A strapped-on battery must not slide on a quadcopter's smooth metal top plate, nor rest on its screw heads, which stand 1.65 mm high fore and aft of this place. One pad lies each side of the centreline, the second turned half round. With the origin on the centreline midway along the pads, the plate's edge runs at x = 16 mm, and the pad may come up to it. Triangular windows limit it at both ends: their slanting edges run from (2, −18.2) to (13, −30.4) and from (2, 18.6) to (13, 30.8). Battery and payload press with 87 N, shared with two further pads behind. The plate gets warm, wet hands and sunlight are normal, and 10,000 pads are needed a year.

Grip and height are the two demands. The pad is 1.6 mm thick with studs of 0.4 mm, so the battery rests 2.0 mm up, 0.35 mm above the screw heads. EPDM stands sunlight and weather, and it is press moulded, which forms pad and tread together.

The tread is a field of 1.2 mm square studs set cornerwise at 1.7 mm pitch, which leaves 0.5 mm grooves and gives edges against sliding in every direction. Their sides slope by 25° so that they pull out of the mould, and the field stops where the pad's edge would cut into a stud. The outline follows the plate's edge and slants back at both ends to miss the windows. It is the same fore and aft, so one mould serves both sides: the pad is simply turned round. A flat back takes the adhesive.

The part in FreeCAD (millimetres):

```python
"""Front pad."""

import math

import FreeCAD as App
import Part
from FreeCAD import Vector

PAD_T, STUD_H, STUD_W, STUD_PITCH = 1.6, 0.4, 1.2, 1.7
FRONT_PAD_QUARTER = [(16, 18, 1), (9.3, 25, 1), (5, 21, 1), (6.2, 17.5, 2), (6, 8.8, 2), (3.3, 5, 2)]


def outline(corners):
    """A face of straights and arcs through corners (x, y, radius)."""
    points, bends = [Vector(x, y, 0) for x, y, _ in corners], []
    for k, (point, (_, _, radius)) in enumerate(zip(points, corners)):
        before = (points[k - 1] - point).normalize()
        after = (points[(k + 1) % len(points)] - point).normalize()
        half_angle = before.getAngle(after) / 2
        reach = radius / math.tan(half_angle)
        middle = point + (before + after).normalize() * (radius / math.sin(half_angle) - radius)
        bends.append((point + before * reach, middle, point + after * reach))
    edges = []
    for a, b in zip(bends, [*bends[1:], bends[0]]):
        edges.append(Part.Arc(*a).toShape())
        edges.append(Part.LineSegment(a[2], b[0]).toShape())
    return Part.Face(Part.Wire(edges))


def both_ends(half):
    return half + [(x, -y, r) for x, y, r in half[::-1] if y]


corners = both_ends(FRONT_PAD_QUARTER)

shape = outline(corners)
pad = shape.extrude(Vector(0, 0, PAD_T))
border, box = shape.OuterWire, shape.BoundBox
step = STUD_PITCH / math.sqrt(2)
grid = [(i * step, j * step) for i in range(int(box.XMin / step), int(box.XMax / step) + 1) for j in range(int(box.YMin / step), int(box.YMax / step) + 1) if (i + j) % 2]


def in_field(x, y):
    """Whether a stud centred here keeps its distance from the border."""
    if not pad.isInside(Vector(x, y, PAD_T / 2), 1e-6, False):
        return False
    return border.distToShape(Part.Vertex(x, y, 0))[0] >= STUD_W * 0.7


# The wedge narrows along y, so it is stood up along z
base = STUD_W / 2
top = base - STUD_H * math.tan(math.radians(25))
stud = Part.makeWedge(-base, 0, -base, -top, -top, base, STUD_H, base, top, top)
stud.rotate(Vector(0, 0, 0), Vector(1, 0, 0), 90)
stud.rotate(Vector(0, 0, 0), Vector(0, 0, 1), 45)

studs = [stud.translated(Vector(x, y, PAD_T)) for x, y in grid if in_field(x, y)]

result = pad.multiFuse(studs).removeSplitter()
Part.show(result)
```
